In a toy quadcopter a pouch cell slides forward under a circuit board. This part keeps it there until the owner pulls it out, and it is worked at every charge.

Datum: a screw hole in the board, at the board's underside; y toward the tail, z up, in mm.

- A 1.4 screw from below, head 2.7 dia. x 1.2, fixes the part and the board. A 1.2 hole at x = 2.7, y = 0 can stop it turning. The board is 0.8 thick.
- Cell: top at z = -3.5, rear edge at y = 20, weight 10.5 g. Its soft pouch must not rub on the screw.
- Sockets on both sides leave x = ±4.9 free.
- A second screw head, 1 tall, hangs at y = 14.
- The cell should come out with about 5 N. A tail-first landing pushes it back with about the same.
- 50,000 a year.

It has to be a spring that bends at every charge, so I mould it in acetal as one leaf, 7.6 mm wide and 1.2 mm thick.

The leaf lies against the board to y = 9, then steps down, which clears the second screw head. Its tip dips 1.5 mm below the cell's top, just behind the rear edge. The outer ramp, about 34°, lets the cell lift it on the way in; the inner flank is steeper, about 48°, to hold it.

Between the screw and the last contact with the board (9 mm), and on to the dip (12.1 mm), the leaf gives 2.8 N/mm. That is 4.2 N at full lift and 4.2 x 12.1 / 1.82 = 28 MPa. I expect about 5 N to draw the cell out, which leaves no margin in a tail-first landing; both are to be tested.

A ring 1.7 mm deep round the screw's head keeps the pouch off it. A 1 mm pin enters the board's second hole.

CAD program (FreeCAD, mm):

```python
"""Cell latch. The brief's datum lies at (0, -1, 24.7) here; the axes point the same way."""

import math

import FreeCAD as App
import Part
from FreeCAD import Vector

WALL, RIB = 1, 0.9
LEAD_IN = 0.3
CROWN_Z = 31
SHELL_SCREW_D = 1.4
RECESS_D = 2.9
LATCH_SCREW = (0, -1)
BOARD_T = 0.8
FLIGHT_Z = 24.7
SCREW_PLAY = 0.2
LATCH_W, LATCH_T, LATCH_R, LATCH_PIN, LATCH_PIN_D, LATCH_WELL_H = 7.6, 1.2, 1, (2.7, -1), 1, 1.7
LATCH = [(-3.6, FLIGHT_Z - LATCH_T / 2), (8, FLIGHT_Z - LATCH_T / 2), (9.9, 22.2), (18.1, 22.2), (20.1, 20), (23.2, 22.1)]  # its middle line: y, z
LATCH_Z = FLIGHT_Z - LATCH_T


def latch_line(offset):
    """The latch's middle line in the plane of y and z, drawn on past both ends and moved sideways by offset."""
    first, *bends, last = (Vector(-LATCH_W, y, z) for y, z in LATCH)
    points = [first - Vector(0, LATCH_W, 0), *bends, last + (last - bends[-1]) * 2]
    side = Vector(1, 0, 0)
    edges = []
    start = points[0] + side.cross((points[1] - points[0]).normalize()) * offset
    for before, bend, after in zip(points, points[1:], points[2:]):
        a = (bend - before).normalize()
        b = (after - bend).normalize()
        half = a.getAngle(b) / 2
        reach = LATCH_R * math.tan(half)
        middle = bend + (b - a).normalize() * (LATCH_R / math.cos(half) - LATCH_R)
        arc_start = bend - a * reach + side.cross(a) * offset
        arc_middle = middle + side.cross((a + b).normalize()) * offset
        arc_end = bend + b * reach + side.cross(b) * offset
        edges.append(Part.makeLine(start, arc_start))
        edges.append(Part.Arc(arc_start, arc_middle, arc_end).toShape())
        start = arc_end
    edges.append(Part.makeLine(start, points[-1] + side.cross(b) * offset))
    return edges


lower = latch_line(-LATCH_T / 2)
upper = latch_line(LATCH_T / 2)
ends = [
    Part.makeLine(lower[i].Vertexes[i].Point, upper[i].Vertexes[i].Point)
    for i in (0, -1)
]
line = Part.Wire(Part.sortEdges(lower + upper + ends)[0])
latch = Part.Face(line).extrude(Vector(2 * LATCH_W, 0, 0))

front, rear = LATCH[0][0], LATCH[-1][0]
blank = Part.makeBox(LATCH_W, rear - front, CROWN_Z, Vector(-LATCH_W / 2, front, 0))
blank = blank.makeFillet(LATCH_R, [e for e in blank.Edges if e.BoundBox.ZLength > CROWN_Z / 2])
blank = blank.cut(Part.makeCylinder((SHELL_SCREW_D + SCREW_PLAY) / 2, CROWN_Z, Vector(*LATCH_SCREW, 0)))
latch = latch.common(blank)

# keeps the pouch off the screw's head
base = Vector(0, 0, -LATCH_WELL_H)
well = Part.makeCone(RECESS_D / 2 + RIB, RECESS_D / 2 + WALL, LATCH_WELL_H, base)
well = well.cut(Part.makeCylinder(RECESS_D / 2, LATCH_WELL_H, base))
well = well.makeFillet(LEAD_IN, [e for e in well.Edges if e.CenterOfMass.z < -LATCH_WELL_H + 0.01])
well.translate(Vector(*LATCH_SCREW, LATCH_Z))

# clocks the latch in the board
pin = Part.makeCone(LATCH_PIN_D / 2 + 0.05, LATCH_PIN_D / 2 - 0.05, BOARD_T - 0.1, Vector(*LATCH_PIN, FLIGHT_Z))

result = latch.fuse([well, pin]).removeSplitter()
Part.show(result)
```
